- Keeps grinding dust out of the lower bearing of an air grinder's spindle.
- The spindle is 14 mm across, ground, and turns at 20,000 rpm, which is 14.7 m/s at its surface.
- The ring sits still in a nut: a pocket of 20 mm bore, 2 mm deep, open towards the bearing. The pocket's floor has a 14.5 mm hole for the spindle.
- The bearing's face is 0.5 mm from the pocket's mouth. The bearing has its own shield for the grease, so no pressure or liquid has to be held.
- Pushed in by hand before the nut is fitted.
- 5,000 a year.

At 14.7 m/s, a seal that presses on the shaft would heat up and cost power. Dust only needs a light wipe, so felt is enough.

The grip is therefore put at the rim. The ring is 20.4 mm across in the 20 mm pocket, and that squeeze keeps it from turning with the spindle. The squeeze closes the bore too, by nearly the same 0.4 mm, so the bore is cut at 14.3 mm, wider than the shaft. In the pocket it closes to about 13.9 mm, only 0.1 mm under the shaft, and just wipes. A bore cut at 13.9 mm would leave a wall of 3.25 mm in a gap of 3 mm, and the felt would press on the shaft all round.

It is 2 mm thick, which fills the pocket and stays clear of the bearing. The plain ring of one thickness is cut from sheet on a steel-rule die.

The part in OpenSCAD (millimetres):

```openscad
// Felt ring.

$fn = 96;

spindle_d = 14;
felt_d = 20;
felt_t = 2;
felt_grip = 0.4;   // the squeeze at its rim, which closes the bore by nearly as much
felt_touch = 0.1;  // what the bore then has on the spindle

eps = 0.01;

difference() {
    cylinder(d = felt_d + felt_grip, h = felt_t);
    translate([0, 0, -eps])
        cylinder(d = spindle_d + felt_grip - felt_touch, h = felt_t + 2 * eps);
}
```
